When a 100 A switch opens under load, an arc burns between its contacts. At each break we want a stack of three plates that draws the arc in, splits it and cools it. All three are the same piece.

Positions are given by radius from the rotor axis and by z from the pole's middle. The plates stand across the path of the contact bars. On the housing's side walls, at z = ±15.3, stand ribs 2.6 mm high. These have slots for the plates, open down to the wall, 1.2 mm wide, from radius 21.85 to 32.65 and 3 mm apart.

A pair of bars must swing through all three plates without touching. It fills z = 3 to 11 and reaches out to radius 27.5. At half of the breaks the bars run at z = −3 to −11 instead, and the same plate must serve there. The rotor's lugs turn at radius 21.2.

Cabinet air, 10,000 operations, 960,000 plates a year.

Steel is the right metal here because it is magnetic: the arc's own field pulls the arc into the notch and onto the plates. DC01 sheet of 1 mm fits the 1.2 mm slots and leaves gaps of 2 mm between plates.

The plate measures 30.3 × 10.5 mm. That gives 0.15 mm of play at each side wall and keeps its inner edge at radius 22, clear of the rotor's lugs.

The notch is 10.8 mm wide and 7 mm deep. It leaves 1.4 mm on each side of the bars and 1.5 mm beyond their tips, close enough for the arc to reach the steel. It lies 7 mm off the middle, where the bars run; turned over, the plate suits the breaks on the other side. A bridge of 3.5 mm joins the two legs.

At 960,000 a year it has to be a plain stamping without bends. Nickel plating keeps it from rusting.

The model, in CadQuery:

```python
"""Arc plate. The bars swing through its notch.
X is the brief's z, Y the radius from the rotor axis, and Z the plate's thickness, from its middle"""

import cadquery as cq

PITCH = 35
WALL = 2.2
SIDE = PITCH / 2
FLOOR = SIDE - WALL
PLANE = 7  # from the pole's middle to the middle of a pair of bars, on one side or the other
BAR_R = 27.5
PLATE_T = 1
PLATE_IN = 22
PLATE_OUT = 32.5

edge, notch = FLOOR - 0.15, (PLANE - 5.4, PLANE + 5.4, BAR_R + 1.5)

opening = (
    cq.Workplane("XY")
    .center(PLANE, (PLATE_IN + notch[2]) / 2)
    .rect(notch[1] - notch[0], notch[2] - PLATE_IN)
    .extrude(PLATE_T / 2, both=True)
    .edges("|Z and >Y")
    .fillet(1.5)
)

plate = (
    cq.Workplane("XY")
    .center(0, (PLATE_IN + PLATE_OUT) / 2)
    .rect(2 * edge, PLATE_OUT - PLATE_IN)
    .extrude(PLATE_T / 2, both=True)
    .edges("|Z")
    .fillet(0.5)
    .cut(opening)
)

# the mouth of the notch
plate = (
    plate.edges("|Z")
    .edges(cq.selectors.BoxSelector(
        (notch[0] - 0.1, PLATE_IN - 0.1, -PLATE_T),
        (notch[1] + 0.1, PLATE_IN + 0.1, PLATE_T),
    ))
    .fillet(1)
)

result = plate
```
